A moulded plastic hand knob needs a core that passes up to 5 N·m to a valve spindle. Counting from the spindle's shoulder, the spindle gives a square 5.9 mm across flats and 13.5 mm long, then an M5 stud whose flange nut, Ø11.8 mm, bears down on the core and must clamp it against the shoulder; the plastic surrounds the core from 1 to 14 mm and may neither turn nor slide on it. The knob comes off by hand tools for bake-out and otherwise sees room air and up to 150 °C, and 2,000 cores are needed each year.

Torque comes in through the plastic and leaves through a square, so the core needs a gripping outside and a true square hole. Brass C360 turns, knurls and broaches cleanly.

The hole is 6 mm square, 0.1 mm over the spindle, and goes right through so that the broach can pass. A 6.2 mm bore guides the broach. The core is 14 mm high against a 13.5 mm square, so the nut lands on brass and clamps it to the shoulder, and the plastic carries none of that load.

Outside, a Ø14 knurl 11 mm long resists turning: 5,000 / (2π x 7² x 11) = 1.5 MPa of shear in the plastic. Below it a groove, Ø12 and 2 mm wide, fills with plastic and stops sliding. A Ø16 collar, 1 mm thick, closes the lower end.

CAD program (FreeCAD, mm):

```python
"""Knob hub."""

import FreeCAD as App
import Part
from FreeCAD import Vector

EDGE = 0.3  # broken edges and lead-ins
SQUARE = 6  # in the hub; it carries the knob's torque
KNOB_H = 13
HUB_D, HUB_H, KNURL_D, HUB_BORE = 16, 1, 14, 6.2  # collar, knurl and pilot for the broach
ANCHOR_D, ANCHOR_W = 12, 2  # groove that the phenolic fills

collar = Part.makeCylinder(HUB_D / 2, HUB_H)
collar = collar.makeChamfer(EDGE, [e for e in collar.Edges if e.CenterOfMass.z < 1e-3])

# the knurl that holds it in the knob is drawn plain
anchor = Part.makeCylinder(ANCHOR_D / 2, ANCHOR_W, Vector(0, 0, HUB_H))
knurl = Part.makeCylinder(KNURL_D / 2, KNOB_H - ANCHOR_W, Vector(0, 0, HUB_H + ANCHOR_W))
hub = collar.multiFuse([anchor, knurl]).removeSplitter()

# turned so that the bore's seam falls in a corner of the square
bore = Part.makeCylinder(HUB_BORE / 2, HUB_H + KNOB_H).rotated(Vector(0, 0, 0), Vector(0, 0, 1), 45)
square = Part.makeBox(SQUARE, SQUARE, HUB_H + KNOB_H, Vector(-SQUARE / 2, -SQUARE / 2, 0))
hub = hub.cut(bore).cut(square)

result = hub
Part.show(result)
```
